We need the piece that joins our measuring machine's welded stand to whatever it stands on or carries. Each stand has nine such places: one under each of four legs and five on top of the rails. Legs and rails are 100 × 100 × 5 mm square steel tube.

On three of the top places, a round rubber mount of 160 mm diameter sits flat on the piece. Its M16 stud is 20 mm long and points down the tube's centre line, where the rail has a 20 mm hole. The other two take an upright M16 bolt, locked with a nut. Below, an M16 levelling foot screws in on the leg's centre line and is locked with a nut. Take 15.3 kN, straight down, as the worst load at any place. The stand is coated after welding. That makes 1080 pieces a year, and I want one piece for all nine places.

One part has to suit both a wide mount and a screwed foot. A 160 mm square matches the mount's diameter, so the rubber is supported right out to its rim.

A foot loads the plate hardest, since it pushes at the middle of the tube's 90 mm opening. The 5 mm walls hardly keep the plate from tilting at its edges, and the thread takes 16 mm out of its middle. Counting on two opposite walls only, that is 15,300 × 90 / 4 = 344,000 N mm on 90 − 16 = 74 mm of width, or roughly 194 MPa in 12 mm plate, four fifths of what S235 yields at. The other two walls take a share as well, so the plate holds, but it should not be made thinner.

The thickness also carries the thread. M16 is tapped right through and gets six turns, and the mount's 20 mm stud can run on into the rail's hole.

The outline is laser-cut from S235, which welds readily to the tube, with corners of 10 mm radius. The threaded hole is drilled in a jig. Nothing distinguishes top from bottom, so no piece can be welded on the wrong way round.

CAD program (FreeCAD, mm):

```python
"""Stand seat."""

import FreeCAD as App
import Part
from FreeCAD import Vector

DOWN = Vector(0, 0, -1)
SEAT = 160
PLATE_T = 12


def make_stand_seat():
    seat = Part.makeBox(SEAT, SEAT, PLATE_T, Vector(-SEAT / 2, -SEAT / 2, 0))
    corners = [e for e in seat.Edges if abs(e.Length - PLATE_T) < 1e-6]
    seat = seat.makeFillet(10, corners)
    bore = Part.makeCylinder(16 / 2, PLATE_T, Vector(0, 0, PLATE_T), DOWN)
    return seat.cut(bore)


result = make_stand_seat()
Part.show(result)
```
